In the front of a vehicle's cabinet is a recess whose back wall leans 16° from upright. Please design that wall, which carries the operator panel. One per vehicle, 40 a year.

Datum: the middle of its lower edge, u across, v up the slope, in mm. The recess is 530 wide between its side cheeks, which are 2 mm sheet steel and turn forward out of this wall's plane by about 51°. From the lower edge to the cabinet's top sheet it is 253 long.

The panel, 484 × 205, is centred at v 123 and lies on a foam gasket. Six M4 screws hold it, at u 0 and ±235, 95.5 above and below its centre. They are driven from the front, and the back cannot be reached. Everything behind the panel lies within 420 × 165 about its centre. A hand may strike a button with 150 N.

The wall joins sheet-steel cheeks by welding, so it is the same kind of sheet: 2 mm DC01, laser-cut flat, with no bends. Its width is 528 rather than 530. The sides are trimmed by about 1 mm each so that its edge meets the cheeks' edges at the corner instead of running through them.

One opening, 454 × 175, lets everything on the panel's back pass, so the panel can be wired on the bench and put in as a unit. It leaves a 15 mm border under the panel's edge for the gasket and screws. Outside the opening at least 35 mm of sheet remains all round, and it passes a blow on a button to the welded edges.

Nobody can hold a nut behind it, so six 5.4 mm holes take M4 clinch nuts, pressed in after cutting. The edges of the outline and the opening are broken 0.3 mm before coating. Those of the six holes stay sharp, since a clinch nut grips by the metal at the hole's rim.

The model, in FreeCAD:

```python
"""Panel slope."""

import math
import FreeCAD as App
import Part
from FreeCAD import Vector

SKIN = 2
CABINET_TOP = 965
EDGE_BREAK = 0.3  # large sheets that hands meet are brushed before they are folded and coated; with edge=0 a sheet is as the laser leaves it
RECESS_HALF, RECESS_Z, RECESS_D, RECESS_SPLAY = 265, 720, 70, 55
RECESS_H = CABINET_TOP - SKIN - RECESS_Z
SLOPE_L = math.hypot(RECESS_D, RECESS_H)
PANEL_W = 484
PANEL_H = 205
PANEL_V = 123
PANEL_LAP = 15
PANEL_SCREWS = [(u * (PANEL_W / 2 - 7), v * (PANEL_H / 2 - 7)) for u in (-1, 0, 1) for v in (-1, 1)]
CLINCH = {4: (5.4, 7.9, 2), 6: (8.7, 11, 4)}  # shank, body, height


def cut_edges(sheet):
    """The edges of a flat sheet's outline and cut-outs, but not of round holes, on both faces."""
    return [e for e in sheet.Edges
            if abs(e.CenterOfMass.z - SKIN / 2) > SKIN / 4 and not e.isClosed()]


SLOPE_NORMAL = Vector(0, -RECESS_H, RECESS_D).normalize()
CHEEK_NORMAL = Vector(0, RECESS_D, RECESS_H).cross(Vector(RECESS_SPLAY, 0, RECESS_H)).normalize()
CHEEK_TRIM = SKIN * math.tan(math.acos(abs(CHEEK_NORMAL.dot(SLOPE_NORMAL))) / 2)
edge = EDGE_BREAK

half_w = RECESS_HALF - CHEEK_TRIM
slope = Part.makeBox(2 * half_w, SLOPE_L, SKIN, Vector(-half_w, 0, 0))

window_w = PANEL_W - 2 * PANEL_LAP
window_h = PANEL_H - 2 * PANEL_LAP
window = Part.makeBox(window_w, window_h, SKIN, Vector(-window_w / 2, PANEL_V - window_h / 2, 0))
corners = [e for e in window.Edges if abs(e.CenterOfMass.z - SKIN / 2) < 0.01]
window = window.makeFillet(4, corners)

holes = [Part.makeCylinder(CLINCH[4][0] / 2, SKIN, Vector(x, PANEL_V + y, 0)) for x, y in PANEL_SCREWS]
slope = slope.cut([window] + holes)
if edge:
    slope = slope.makeChamfer(edge, cut_edges(slope))

result = slope
Part.show(result)
```
